In a powered knee, a lever pulls your part, and your part squeezes two disc spring stacks. Datum is the lever pin's centre, with distances along the pull.

The lever's eye is 8 mm thick, with 9.3 mm radius. Its 8 mm pin, 15 mm long, is pressed into you at one end only. The stacks, 18 mm in diameter, lie side by side 21.6 mm apart, from 11 to 49.4 mm; you bear on their far ends, through 15 mm washers. Each is threaded on a 9 mm rod, whose 14 mm head holds the near end, from 8.5 to 11 mm. The rods run on past you to an anchor at 55 mm, and go in from the sides. At rest you must not touch the anchor. The shin leaves 18 mm along the pin.

The pull is 1.1 kN at rest, 3.5 kN at each hard step and 4.4 kN at the stop. 200 a year, greased.

Cheeks outside the stacks would make the unit wider, so the pull goes between them. The gap there is 21.6 − 18 = 3.6 mm, and I use a 3 mm web, 15 mm high: 4,400 / 45 = 98 MPa.

The far plate is 5.1 mm thick and works as two short cantilevers. 2,200 N × 9.3 mm over 65 mm³ gives 315 MPa at the stop and 250 at each hard step, before any notch effect, so it is 42CrMo4, milled and hardened, with 1.6 mm radii at the web. It ends at 54.5 mm, 0.5 mm clear of the anchor, so the preload always pulls on the pins.

Two slots, 9.05 mm wide and open to the sides, let the rods slide in with their springs on.

At the lever end an 8.2 mm slot leaves two cheeks of 3.4 mm; the pin presses on them with 4,400 / (2 × 3.4 × 8) = 81 MPa. From there the body tapers down to the web, to pass the rod heads.

CAD program (FreeCAD, mm):

```python
"""Spring carrier. x runs along the pull, with the lever pin's centre at x = 53; y runs across the stacks, z along the pin."""

import math

import FreeCAD as App
import Part
from FreeCAD import Vector

LEVER_L = 53
PIN_D = 8
LEVER_T = 8
STACK_V = 10.8
STACK_U = (64, 102.4)
ROD_D = 9
YOKE_T, YOKE_EYE_R, YOKE_WEB, YOKE_FLOOR, YOKE_SLOT_U, YOKE_SLOT_R, YOKE_ROOT_R = 15, 7, 3, 107.5, 62.8, 0.5, 1.6


def outline(points):
    """A polygon; a third value rounds its corner."""
    corners = []
    for i, p in enumerate(points):
        corner = Vector(p[0], p[1], 0)
        if len(p) == 2:
            corners.append((corner, None, corner))
            continue
        before, after = points[i - 1], points[(i + 1) % len(points)]
        a = (Vector(before[0], before[1], 0) - corner).normalize()
        b = (Vector(after[0], after[1], 0) - corner).normalize()
        half = a.getAngle(b) / 2
        reach = p[2] / math.tan(half)
        middle = corner + (a + b).normalize() * (p[2] / math.sin(half) - p[2])
        corners.append((corner + a * reach, middle, corner + b * reach))
    edges = []
    for i, (start, middle, end) in enumerate(corners):
        edges.append(Part.LineSegment(corners[i - 1][2], start).toShape())
        if middle is not None:
            edges.append(Part.Arc(start, middle, end).toShape())
    return Part.Face(Part.Wire(edges))


def patch(first, second, radius):
    """A rectangle between two spans."""
    return outline([(first[a], second[b], radius) for a, b in ((0, 0), (1, 0), (1, 1), (0, 1))])


def slot(x, y, spacing, d, depth):
    """A slot across the pull, long in y and centred on y; it extrudes toward +x."""
    r = d / 2
    y0, y1 = y - spacing / 2, y + spacing / 2
    wire = Part.Wire([
        Part.LineSegment(Vector(x, y0, r), Vector(x, y1, r)).toShape(),
        Part.Arc(Vector(x, y1, r), Vector(x, y1 + r, 0), Vector(x, y1, -r)).toShape(),
        Part.LineSegment(Vector(x, y1, -r), Vector(x, y0, -r)).toShape(),
        Part.Arc(Vector(x, y0, -r), Vector(x, y0 - r, 0), Vector(x, y0, r)).toShape(),
    ])
    return Part.Face(wire).extrude(Vector(depth, 0, 0))


YOKE_SIDE = [(LEVER_L - YOKE_EYE_R, YOKE_EYE_R, 6.5), (LEVER_L + 4.5, YOKE_EYE_R, 3), (STACK_U[0] - 1, YOKE_WEB / 2, 2.1), (STACK_U[1], YOKE_WEB / 2, YOKE_ROOT_R),
             (STACK_U[1], STACK_V + YOKE_T), (YOKE_FLOOR, STACK_V + YOKE_T)]

profile = outline([*YOKE_SIDE, *((u, -v, *r) for u, v, *r in YOKE_SIDE[::-1])])
profile.translate(Vector(0, 0, -YOKE_T))
carrier = profile.extrude(Vector(0, 0, 2 * YOKE_T))
carrier = carrier.common(slot(0, 0, 2 * STACK_V, YOKE_T, YOKE_FLOOR))

lever_slot = patch((40, YOKE_SLOT_U), (-LEVER_T / 2 - 0.1, LEVER_T / 2 + 0.1), YOKE_SLOT_R)
lever_slot.rotate(Vector(0, 0, 0), Vector(1, 0, 0), 90)
lever_slot.translate(Vector(0, -10, 0))
carrier = carrier.cut(lever_slot.extrude(Vector(0, 20, 0)))

carrier = carrier.cut(Part.makeCylinder(PIN_D / 2, 2 * YOKE_T, Vector(LEVER_L, 0, -YOKE_T)))

# the rods slide in from the sides
for y in (-STACK_V - 6, STACK_V + 6):
    carrier = carrier.cut(slot(STACK_U[1], y, 12, ROD_D + 0.05, YOKE_FLOOR - STACK_U[1]))

result = carrier.removeSplitter()
Part.show(result)
```
